This part joins a spraying drone's carbon arm tube, 40 mm outside, to a folding hinge. Measure from the middle of the fold face, x outward along the arm, y sideways. A vertical 6 mm pin stands at x 6.5, y 31, with three lined bushes 8 mm outside and 6 long; the frame leaves slots 7.3 mm high for them, 14 mm apart. The frame's land bears on the face from y 1 to 11. An M6 eye bolt swings in level from a pin at y -35 and pulls with 2.6 kN through a saddle at x 44, whose 14 mm cone, 1.2 mm deep, must be caught. A lobe round that pin slopes from x 0, y -16 at 20° to the fold face, outward and away from the hinge. Thrust bends the joint with up to 104 N·m, outdoors and wet. 2,000 a year.

Hinge fingers, tube ring and lock fork all have constant height along the arm, so they can come from one extrusion. The mill then shortens the fins and cuts the holes. It must also finish the tube's bore: an extrusion holds 40 mm only to a few tenths of a millimetre, too coarse for the glue's gap, so the die leaves the bore 1.5 mm small and it is bored to size. I use 6061-T6, anodised, 66 mm long.

The body is 48 x 54 mm. The extra height lies above and below the tube, where the land's pressure resists the thrust's moment. The tube is glued into a 40.25 mm bore, which leaves 0.125 mm for the adhesive, and an M5 screw above and below sets its angle.

Three fingers of 6.8 mm run in the 7.3 mm slots and hold the bushes.

The fork has two tines, each 7 mm thick and 20 mm deep, with 7 mm between them for the bolt. At their root, 2.6 kN x 11 mm / 933 mm³ = 31 MPa. A countersink in the fork catches the saddle's cone, so the bolt can't swing out under load.

One corner is bevelled by 3.5 mm at the lobe's own 20° and clears it by 0.55 mm.

The part in build123d (millimetres):

```python
"""Arm socket."""

import math
from collections import namedtuple
from build123d import *

PIN_AHEAD = 6.5
PIN_ASIDE = 31
PIN_D = 6
SIDES = (-1, 1)
LOBE_FLANK = 20
SOCKET_BEVEL = 3.5
KNUCKLE_R = 6.5
FINGER = 6.8
FINGER_PITCH = 14
FINGERS = (-FINGER_PITCH, 0, FINGER_PITCH)
HINGE_BUSH = (PIN_D + 0.04, 8, 6)  # bore, diameter and length; one in each of the socket's fingers
TUBE_D = 40
TUBE_BOND = TUBE_D + 0.25
SOCKET_L, SOCKET_W, SOCKET_H, SOCKET_R, SOCKET_NOSE, SOCKET_NOSE_D, SOCKET_BOLT = 66, 48, 54, 20, 5, 47, 52
TUBE_SCREW_SEAT = 0.5
CATCH_B = -35
FORK_X = (24, 44)
LOCK_M = 6
SADDLE_CONE = (14, 1.2)
SPOT_D = 10
X = Vector(1, 0, 0)
Z = Vector(0, 0, 1)
PITCH = {2.5: 0.45, 3: 0.5, 4: 0.7, 5: 0.8, 6: 1, 10: 1, 12: 1, 16: 1}  # M10, M12 and M16 are fine
Drilled = namedtuple("Drilled", "at along d depth tap thread ream sink flat", defaults=(0, 0, 0, 0, False))


def sin(angle):
    return math.sin(math.radians(angle))


def cos(angle):
    return math.cos(math.radians(angle))


def tan(angle):
    return math.tan(math.radians(angle))


def facing(p, z):
    return Plane(Vector(p), z_dir=z).location


def face(points, plane=Plane.XY):
    return Face(Wire.make_polygon([plane.from_local_coords(tuple(p)) for p in points]))


def rod(d, a, b, d2=None):
    a, b = Vector(a), Vector(b)
    plane = Plane(a, z_dir=b - a)
    return Solid.make_cone(d / 2, d2 / 2, (b - a).length, plane) if d2 else Solid.make_cylinder(d / 2, (b - a).length, plane)


def turned(*profile):
    """(radius, z) points about the z axis."""
    return Solid.revolve(face(profile, Plane.XZ), 360, Axis.Z)


def oblong(x0, x1, y0, y1, corner=0):
    if not corner:
        return [(x0, y0), (x1, y0), (x1, y1), (x0, y1)]
    c = corner
    return [(x0 + c, y0), (x1 - c, y0), (x1, y0 + c), (x1, y1 - c), (x1 - c, y1), (x0 + c, y1), (x0, y1 - c), (x0, y0 + c)]


def tapped(at, along, m, thread, depth=None):
    """A tapped hole; depth is given where it runs through or must stop short."""
    return Drilled(at, along, round((m - PITCH[m]) * 20) / 20, depth or thread + 3 * PITCH[m], m, thread)


def holes(drilled):
    """The room that drills, taps, reamers and countersinks leave."""
    out = []
    for h in drilled:
        r = (h.ream or h.d) / 2
        top = [(h.sink / 2, 0.01), (h.sink / 2, 0), (r, r - h.sink / 2)] if h.sink else [(r, 0.01)]
        top = [(h.tap / 2, 0.01), (h.tap / 2, -h.thread), (r, -h.thread)] if h.tap else top
        tip = 0 if h.flat else r / tan(59)
        out.append(turned((0, 0.01), *top, (r, -h.depth), (0, -h.depth - tip)).moved(facing(h.at, -Vector(h.along))))
    return out


def bent_line(corners):
    edges, here = [], corners[0][0]
    for (a, _), (b, r), (c, _) in zip(corners, corners[1:], corners[2:]):
        u, v = (b - a).normalized(), (c - b).normalized()
        reach = r * tan(u.get_angle(v) / 2)
        edges += [Edge.make_line(here, b - u * reach), Edge.make_tangent_arc(b - u * reach, u, b + v * reach)]
        here = b + v * reach
    return Wire([*edges, Edge.make_line(here, corners[-1][0])])


FORK_T, FORK_GAP, FORK_TIP, FORK_R, CUTTER_R = 7, LOCK_M + 1, CATCH_B - 10, 2, 5.5
FORK_ZS = [s * (FORK_GAP + FORK_T) / 2 for s in SIDES]


def socket_section(bore=TUBE_BOND):
    """The extrusion: x across the arm, y up."""
    with BuildSketch() as section:
        RectangleRounded(SOCKET_W, SOCKET_H, SOCKET_R)
        add([face(oblong(0, PIN_ASIDE + KNUCKLE_R + 0.5, z - FINGER / 2, z + FINGER / 2)) for z in FINGERS])
        add([face(oblong(FORK_TIP - 0.5, 0, z - FORK_T / 2, z + FORK_T / 2)) for z in FORK_ZS])
        Circle(bore / 2, mode=Mode.SUBTRACT)
    return section.sketch.face()


def socket_flanks(seat_r=CUTTER_R):
    """What the mill leaves of the fins, seen from above: the pin's side and the lock's side, with this radius beside the saddle's seat."""
    y, k = SOCKET_W / 2, KNUCKLE_R
    web = Vector(PIN_AHEAD, PIN_ASIDE) + Vector(cos(30), sin(30)) * k
    knuckle = Wire([Edge.make_line((0, y - 2), (0, PIN_ASIDE)), Edge.make_three_point_arc((0, PIN_ASIDE), (PIN_AHEAD, PIN_ASIDE + k), web)])
    foot = Vector(web.X + (web.Y - y) * tan(30), y)
    pin_side = Wire([*knuckle.edges(), *bent_line([(web, 0), (foot, CUTTER_R), (Vector(SOCKET_L, y), 0)]).edges()])
    back, seat = FORK_X
    root = bent_line([(Vector(SOCKET_L, -y), 0), (Vector(seat, -y), seat_r), (Vector(seat, CATCH_B), 0)]) if seat_r else Wire.make_polygon([(SOCKET_L, -y), (seat, -y), (seat, CATCH_B)], False)
    fork = bent_line([(Vector(seat, CATCH_B), 0), (Vector(seat, FORK_TIP), FORK_R), (Vector(back, FORK_TIP), FORK_R), (Vector(back, -y), CUTTER_R), (Vector(0, -y), 0)])
    return pin_side, Wire([*root.edges(), *fork.edges()])


def socket_holes():
    top = FINGERS[-1] + FINGER / 2
    return [Drilled((PIN_AHEAD, PIN_ASIDE, top), -Z, HINGE_BUSH[1] - 0.2, 2 * top + 2, ream=HINGE_BUSH[1], sink=HINGE_BUSH[1] + 0.6),
            *(tapped((SOCKET_BOLT, 0, s * (SOCKET_H / 2 - TUBE_SCREW_SEAT)), Z * -s, 5, 8.5, 10) for s in SIDES)]


FORK_SINK = Drilled((FORK_X[1], CATCH_B, 0), -X, LOCK_M, SADDLE_CONE[0] / 2, sink=SADDLE_CONE[0] + 0.2)
SOCKET_SEATS = [FORK_SINK, *(Drilled((SOCKET_BOLT, 0, s * SOCKET_H / 2), Z * -s, SPOT_D, TUBE_SCREW_SEAT, flat=True) for s in SIDES)]
BEVEL_EDGE = Vector(SOCKET_BEVEL, -SOCKET_W / 2), Vector(0, SOCKET_BEVEL / tan(LOBE_FLANK) - SOCKET_W / 2)

pin_side, lock_side = socket_flanks(0)
plan = Face(Wire([*pin_side.edges(), Edge.make_line(pin_side @ 1, lock_side @ 0), *lock_side.edges(), Edge.make_line(lock_side @ 1, pin_side @ 0)]))
with BuildPart() as socket:
    extrude(Plane.YZ * socket_section(), amount=SOCKET_L, dir=X)
    extrude(plan, amount=SOCKET_H, both=True, mode=Mode.INTERSECT)
    extrude(face([*BEVEL_EDGE, (0, -SOCKET_W / 2)]), amount=SOCKET_H, both=True, mode=Mode.SUBTRACT)
    with BuildSketch(Plane.YZ.offset(SOCKET_L)):
        Circle(SOCKET_H)
        Circle(SOCKET_NOSE_D / 2, mode=Mode.SUBTRACT)
    extrude(amount=-SOCKET_NOSE, mode=Mode.SUBTRACT)
    add(rod(TUBE_BOND + 1.2, X * SOCKET_L, X * (SOCKET_L - 0.6), TUBE_BOND), mode=Mode.SUBTRACT)
    add(holes(socket_holes() + SOCKET_SEATS), mode=Mode.SUBTRACT)

result = socket.part
```
